Two identical spindles serve in each clockwork motor, 60,000 a year: one carries a pinion with a wheel at about 300 rpm, the other a weight that rocks some 60 times a second. Positions are along the axis from the motor's middle. The plates' inner faces are at ±5.5 mm, they are 0.5 mm thick, and their holes are 1.62 mm. Pinion and weight both have a 2.5 mm bore and must sit with one face at +1.2 mm; they end at +5.0 and +5.2 mm. In assembly the spindles stand upright in a nest outside one plate, while the other plate is lowered over both of them. A leg sweeps past at ±10.1 mm. The pinion's tooth force is 2.4 N and its shaft has 5.6 N·mm to give; friction should waste little of it.

Friction decides the pivots. At 1.5 mm across and a friction of 0.2, the tooth force costs 0.2 × 2.4 × 0.75 = 0.36 N·mm, about 6% of the torque. The body between them is 2.5 mm, and its shoulders stop 0.15 mm short of each plate.

The pivots run out to ±8.8 mm, well past the plates. That length gives the nest something to hold, and still clears the leg by 1.3 mm. Their ends are pointed, so they find the holes when the plate comes down.

One seat suits both loads: a collar 3.6 mm across ends at +1.2 mm, and from there the body is knurled to 2.56 mm, a press fit in the 2.5 mm bores.

All of this is round and stepped, so it is cold headed from C10C wire, with the pivots extruded, the collar upset and the knurl rolled.

The part in CadQuery (millimetres):

```python
"""Spindle. Pinion or anchor is pressed over the knurl up to the collar; the pointed pivots find the plate's holes."""

import cadquery as cq

FRAME_HALF = 5.5
PIVOT_END = 8.8
PINION_W = 2.8
STAR_X = 4
ANCHOR_X = STAR_X - PINION_W
SHAFT_D, SPINDLE_PIVOT_D, SPINDLE_POINT, COLLAR_D, COLLAR_W = 2.5, 1.5, 0.55, 3.6, 0.5
PRESS = 0.06
FLOAT = 0.15
EDGE = 0.15

SHOULDER = FRAME_HALF - FLOAT
SHAFT_R = SHAFT_D / 2
PRESS_R = (SHAFT_D + PRESS) / 2
PIVOT_R = SPINDLE_PIVOT_D / 2
COLLAR_R = COLLAR_D / 2

# Radius and place of each corner, from one end of the axis round to the other.
profile = [
    (0, -PIVOT_END),
    (PIVOT_R - SPINDLE_POINT, -PIVOT_END),
    (PIVOT_R, -PIVOT_END + SPINDLE_POINT),
    (PIVOT_R, -SHOULDER),
    (SHAFT_R, -SHOULDER),
    (SHAFT_R, ANCHOR_X - COLLAR_W),
    (COLLAR_R, ANCHOR_X - COLLAR_W),
    (COLLAR_R, ANCHOR_X),
    (PRESS_R, ANCHOR_X),
    (PRESS_R, SHOULDER - EDGE),
    (PRESS_R - EDGE, SHOULDER),
    (PIVOT_R, SHOULDER),
    (PIVOT_R, PIVOT_END - SPINDLE_POINT),
    (PIVOT_R - SPINDLE_POINT, PIVOT_END),
    (0, PIVOT_END),
]

result = cq.Workplane("XZ").polyline(profile).close().revolve(360, (0, 0, 0), (0, 1, 0))
```
